- Half of the frame that holds one row of five rollers in an omni wheel. 3,000 a year.
- Datum: wheel axis and the plane where the halves meet, z = 0. This half lies on +z. Angles start at a gap between two rollers.
- Rollers: 12 across, 19 long, on loose pins 2 x 23.8. The pins lie in z = 0, tangent to a circle of radius 23, at 36 degrees and every 72 on.
- Other half: pilot holes for 2.2 mm screws at radius 23, at 0 degrees and every 72 on. The screws are 6.5 long, with heads 4.2 across and 1.8 high.
- Hub: five-sided, 4.5 to each flat, a corner at 90 degrees.
- The next row's matching half meets this one at z = 6.
- The treads' circle has radius 29; stay 1 inside it, as loaded wheels lean.
- Load: 20 N on any roller.

Five arms, ten half seats and a five-sided bore would be slow to machine 3,000 times, so this is moulded in PA6, which is tough enough for knocks. It parts on the meeting face, and every seat opens toward it.

Half-round seats trap the pins once the halves close, so the pins need no fastening of their own. The seats are 24.3 long for a 23.8 pin. Each roller has 0.25 of play at both ends.

The arms end at radius 27.8, which is 1.2 inside the treads' circle. That leaves 0.9 of nylon beyond a pin's seat, the thinnest place here.

The half is 4.5 thick. Pockets 2.7 deep under the arms leave a 1.8 wall, so thick spots don't sink. The screw heads sit on 2.1 of material, below the surface. A central boss, 15 across, rises the last 1.5 to meet the next row. The bore leaves 0.1 of play on each of the hub's flats.

The model, in CadQuery:

```python
"""Inner carrier."""

import math
import cadquery as cq

DRAFT = 1.5  # the mouldings' usual draft, in degrees
LEAN = math.tan(math.radians(DRAFT))
ROOT = 0.6  # radius at the foot of their main walls
CLEAR = {2: 2.4, 2.5: 2.9, 3: 3.4, 4: 4.5}  # ISO 273 clearance holes, medium
WHEEL_D = 58
ROW_GAP = 12  # row to row
ROLLERS = 5  # in a row
ROLLER_D, ROLLER_L = 12, 19
ROLLER_PLAY = 0.25  # at each end
PIN_D = 2
PIN_L = 23.8
PIN_R = (WHEEL_D - ROLLER_D) / 2
ROLLER_ANGLES = [(k + 0.5) * 360 / ROLLERS for k in range(ROLLERS)]
ARM_ANGLES = [k * 360 / ROLLERS for k in range(ROLLERS)]
ARM_R, CARRIER_T = 27.8, 4.5  # arm tips, which stay off the floor when the loaded wheel leans and its tread gives; one half carrier
CARRIER_WALL = 1.8
CARRIER_BOSS_D = 15
CARRIER_POCKET = [(7, 4.2), (12.2, 7.9), (18.5, 1), (18.5, -1), (12.2, -7.9), (7, -4.2)]  # coring under each arm
ARM_SCREW_R, ARM_SCREW_Z, ARM_SCREW_BORE = 23, 2.1, 4.6
HUB_FLAT_R = 4.5
HUB_PLAY = 0.1
HUB_DRAFT = 0.6
HUB_CORNER_AT = 90  # a quarter pitch off an arm, so that the row which is turned over stands half a pitch on


def roller_room():
    """The gap for one roller, which lies along y on the +x side."""
    sections = []
    for z in (-1, ROW_GAP / 2):
        grow = z * LEAN
        half, floor = ROLLER_L / 2 + ROLLER_PLAY + grow, PIN_R - ROLLER_D / 2 - 0.6 - grow
        sections.append(
            cq.Workplane("XY", origin=(0, 0, z))
            .moveTo(floor + 1.4, half)
            .lineTo(WHEEL_D / 2 + 2, half)
            .lineTo(WHEEL_D / 2 + 2, -half)
            .lineTo(floor + 1.4, -half)
            .threePointArc((floor, 0), (floor + 1.4, half))
            .close()
            .val()
        )
    return cq.Workplane(obj=cq.Solid.makeLoft(sections, True))


def arm_coring():
    return (
        cq.Workplane("XY")
        .polyline(CARRIER_POCKET[::-1])
        .close()
        .extrude(CARRIER_T - CARRIER_WALL, taper=DRAFT)
        .edges("not <Z")
        .fillet(ROOT)
    )


def pin_seat():
    return (
        cq.Workplane("XZ", origin=(PIN_R, 0, 0))
        .circle(PIN_D / 2)
        .extrude((PIN_L + 0.5) / 2, both=True)
    )


def arm_screw():
    bore = cq.Solid.makeCone(
        ARM_SCREW_BORE / 2,
        ARM_SCREW_BORE / 2 + 3 * LEAN,
        3,
        pnt=cq.Vector(ARM_SCREW_R, 0, ARM_SCREW_Z),
    )
    return (
        cq.Workplane("XY")
        .center(ARM_SCREW_R, 0)
        .circle(CLEAR[2] / 2)
        .extrude(CARRIER_T)
        .union(cq.Workplane(obj=bore))
    )


def hub_socket():
    across_corners = 2 / math.cos(math.pi / ROLLERS)
    flat_r = HUB_FLAT_R + HUB_PLAY
    top_flat_r = flat_r + ROW_GAP * math.tan(math.radians(HUB_DRAFT))
    return (
        cq.Workplane("XY")
        .polygon(ROLLERS, flat_r * across_corners)
        .workplane(offset=ROW_GAP)
        .polygon(ROLLERS, top_flat_r * across_corners)
        .loft(ruled=True)
        .rotate((0, 0, 0), (0, 0, 1), HUB_CORNER_AT)
    )


def cut_around(body, tool, angles):
    for angle in angles:
        body = body.cut(tool.rotate((0, 0, 0), (0, 0, 1), angle))
    return body


half = (
    cq.Workplane("XZ")
    .lineTo(ARM_R, 0)
    .threePointArc(
        (ARM_R - CARRIER_T + CARRIER_T * math.sqrt(0.5), CARRIER_T * math.sqrt(0.5)),
        (ARM_R - CARRIER_T, CARRIER_T),
    )
    .lineTo(0, CARRIER_T)
    .close()
    .revolve(360, (0, 0, 0), (0, 1, 0))
)
half = cut_around(half, roller_room(), ROLLER_ANGLES)

# this boss meets the other row's
boss = (
    cq.Workplane("XY", origin=(0, 0, CARRIER_T))
    .circle(CARRIER_BOSS_D / 2)
    .extrude(ROW_GAP / 2 - CARRIER_T, taper=10)
)
half = half.union(boss)

half = cut_around(half, arm_coring(), ARM_ANGLES)
half = half.cut(hub_socket())
half = cut_around(half, pin_seat(), ROLLER_ANGLES)
half = cut_around(half, arm_screw(), ARM_ANGLES)

result = half
```
